Seven spacer bars per machine tie together the side plates of a lifting arm's fork and elbow, 840 a year. The plates are 12.7 mm thick, with 13.5 mm holes for M12 bolts, and stand 130 mm apart, though welding can move that by 3 mm either way. Two of the seven wear a polyurethane buffer sleeve and end the arm's travel: in the worst fault a 70 mm wide link presses on the middle of the bar with 29 kN.

The stop load decides the bar. With 29 kN spread over 70 mm between supports 130 mm apart, the moment is 14.5 kN × 47.5 mm = 690 N m. On a 25 mm round, 1,534 mm³, that is 450 MPa. Mild steel would bend for good; quenched and tempered 42CrMo4 stays elastic. The lightly loaded bars use the same piece, so there is one item to stock.

Length follows from the weld. The tightest gap is 127 mm, and a bar just as long would have no clearance there and could jam. So the bar is 126.5 mm long, within 0.2 mm either way; it enters every fork with at least 0.3 mm to spare, and shim rings at its ends fill what is left. In the widest fork, 133 mm, that is up to 6.7 mm, so the designer of the shim packs is asked to let them go up to 3.4 mm an end instead of 3 mm; the bolt still has 16 mm of thread in the bar. The model takes the nominal fork, which leaves 1.75 mm for the pack at each end. A bar cut to the nominal 130 mm would jam in a narrow fork.

Bright bar needs no turning on its diameter. Each end is faced, chamfered 0.5 mm and tapped M12 to a depth of 22 mm, which takes a bolt 35 mm long through plate and washer.

The model, in OpenSCAD:

```openscad
// Cross bar.

$fn = 96;

pitch = [[4, 0.7], [5, 0.8], [6, 1], [8, 1.25], [10, 1.5], [12, 1.75], [14, 2], [16, 2], [20, 2.5]];
fork_gap = 130;
bar_d = 25;
bar_shim = [13, 24, 1.75];  // a pack of rings at each end of a cross bar, made up to suit the welded gap, to 3.4 at most
bar_length = fork_gap - 2 * bar_shim[2];  // 126.5, within 0.2 either way, to enter the tightest fork of 127
bar_chamfer = 0.5;
eps = 0.01;

// Plain hole, sunk down from the origin.
module bore(d, depth) {
    translate([0, 0, -depth])
        cylinder(d = d, h = depth + eps);
}

// A blind thread, drilled three pitches deeper.
module tapped(d, depth) {
    bore(d, depth);
    bore(core(d), depth + 3 * lookup(d, pitch));
}

// The stock drill for a coarse thread.
function core(d) = d == 8 ? 6.8 : d == 12 ? 10.2 : d - lookup(d, pitch);

module bar() {
    difference() {
        hull() {
            cylinder(d = bar_d - 2 * bar_chamfer, h = bar_length);
            translate([0, 0, bar_chamfer])
                cylinder(d = bar_d, h = bar_length - 2 * bar_chamfer);
        }
        translate([0, 0, bar_length])
            tapped(12, 22);
        rotate([180, 0, 0])
            tapped(12, 22);
    }
}

bar();
```
